Design the pinion that drives the sideways tilt of an exoskeleton's ankle. Distances run along its axis from the gearmotor's mounting face. The gearhead's nose ends at 2 mm and its 5 mm hexagon shaft at 8.5 mm; it may carry torque only, 2.8 N m at most. A needle bearing of 8 mm bore lies from 2.2 to 10.2 mm, and a flanged polymer bush of 6 mm bore, its mouth toward the teeth chamfered by 0.5 mm, from 16.45 to 21.45 mm. Between them, from 11 to 16 mm, runs a hardened sector of module 1 with 68 teeth, a 20° pressure angle and a profile shift of −0.3, its centre 41 mm away. The teeth are greased but open to room air, the pinion turns at about 50 rpm, and four are made a year.

With 41 mm between centres and 68 teeth on the sector, the pinion has 14 teeth. A shift of +0.3 keeps their roots from being undercut and matches the sector.

Teeth and shaft are one piece of 16MnCr5, turned, hobbed, case-hardened and ground, because the needles run directly on the 8 mm hub. A 6 mm journal behind the teeth runs in the bush. The tooth force, 2.8 N m / (7 mm × cos 20°) = 426 N, is thus held on both sides and stays off the gearhead.

The hexagon socket is 5.08 mm across flats and 7 mm deep, loose enough to float. Its pilot bore ends just in front of the teeth, so their core stays solid. The hub around it sees about 39 MPa in torsion.

The teeth are 5.6 mm wide and still cover the 5 mm sector when the pinion shifts by its 0.15 mm of end play. Fillets of 0.5 mm ease both steps.

CAD program (CadQuery, mm):

```python
"""Tilt pinion. Cut on its own shaft, between needles round its hub and a bush round its journal, which take the teeth's force off the gearhead.

z = 0 is the rear face of the teeth, 16.3 mm from the gearmotor's mounting face, and z points toward the gearmotor.
"""

from math import acos, cos, degrees, pi, radians, sin, sqrt, tan
import cadquery as cq

LEAD_IN = 0.4
BLOCK_REAR = -140
EAR_T = 5
EAR_FRONT = BLOCK_REAR - EAR_T
TILT_MODULE = 1
TILT_PINION_Z = 14
TILT_SHIFT = 0.3
BACKLASH = 0.06
TILT_MOTOR_NOSE = 2
MOTOR_SHAFT_D = 6
TILT_HEX, TILT_HEX_L, TILT_HEX_PLAY = 5, 7, 0.08  # the gearhead's hexagon floats in the pinion, and passes it torque only
NEEDLE = (8, 12, 8)  # HK0808, round the hub: bore, outside, width
TILT_PINION_FACE, HUB_ROOT, PINION_PLAY = 5.6, 0.5, 0.15  # the play at each end
PINION_BUSH = (6, 8, 5)
FACET_Y, NOSE_T, SECTOR_T = -118, 11, 5
NOSE_FRONT = FACET_Y - NOSE_T


def polar(r, angle):
    return r * cos(radians(angle)), r * sin(radians(angle))


def gear_outline(module, teeth, shift=0, first=0):
    """An involute gear of 20 degrees, with a tooth at the angle first."""
    pitch = module * teeth / 2
    base, tip, root = pitch * cos(radians(20)), pitch + module * (1 + shift), pitch - module * (1.25 - shift)

    def involute(r):
        return tan(acos(base / r)) - acos(base / r)

    def half(r):
        return degrees((module * (pi / 2 + 2 * shift * tan(radians(20))) - BACKLASH) / (2 * pitch) + involute(pitch) - involute(max(r, base)))

    def at(r, side):
        return polar(r, middle + side * half(r))

    foot = max(base, root)
    flank = (2 * foot + tip) / 3
    outline = cq.Workplane("XY").moveTo(*polar(root, first - half(root)))
    for k in range(teeth):
        middle = first + 360 * k / teeth
        if foot > root:
            outline = outline.lineTo(*at(foot, -1))
        outline = (
            outline.threePointArc(at(flank, -1), at(tip, -1))
            .threePointArc(polar(tip, middle), at(tip, 1))
            .threePointArc(at(flank, 1), at(foot, 1))
        )
        if foot > root:
            outline = outline.lineTo(*at(root, 1))
        outline = outline.threePointArc(polar(root, middle + 180 / teeth), polar(root, middle + 360 / teeth - half(root)))
    return outline.close()


PINION_REAR = NOSE_FRONT + (TILT_PINION_FACE - SECTOR_T) / 2
TILT_PINION_L = PINION_REAR - EAR_FRONT - TILT_MOTOR_NOSE - PINION_PLAY
JOURNAL_L = PINION_BUSH[2]

# From the rear face of the teeth: the journal behind them, and the hub in front.
journal, hub = PINION_BUSH[0] / 2, NEEDLE[0] / 2
rim = hub + 1
shaft = (
    cq.Workplane("XZ")
    .moveTo(0, -JOURNAL_L)
    .lineTo(journal - LEAD_IN, -JOURNAL_L)
    .lineTo(journal, LEAD_IN - JOURNAL_L)
    .lineTo(journal, -HUB_ROOT)
    .tangentArcPoint((HUB_ROOT, HUB_ROOT))
    .lineTo(rim, 0)
    .lineTo(rim, TILT_PINION_FACE)
    .lineTo(hub + HUB_ROOT, TILT_PINION_FACE)
    .tangentArcPoint((-HUB_ROOT, HUB_ROOT))
    .lineTo(hub, TILT_PINION_L - 0.3)
    .lineTo(hub - 0.3, TILT_PINION_L)
    .lineTo(0, TILT_PINION_L)
    .close()
    .revolve(360, (0, 0), (0, 1))
)
teeth = gear_outline(TILT_MODULE, TILT_PINION_Z, TILT_SHIFT).extrude(TILT_PINION_FACE)

pinion = (
    shaft.union(teeth)
    .faces(">Z")
    .workplane()
    .cskHole(TILT_HEX + 0.1, MOTOR_SHAFT_D + 0.2, 90, depth=TILT_HEX_L + 1.5)  # with room for the broach's chips
    .faces(">Z")
    .workplane()
    .polygon(6, 2 * (TILT_HEX + TILT_HEX_PLAY) / sqrt(3))
    .cutBlind(-TILT_HEX_L)
)

result = pinion
```
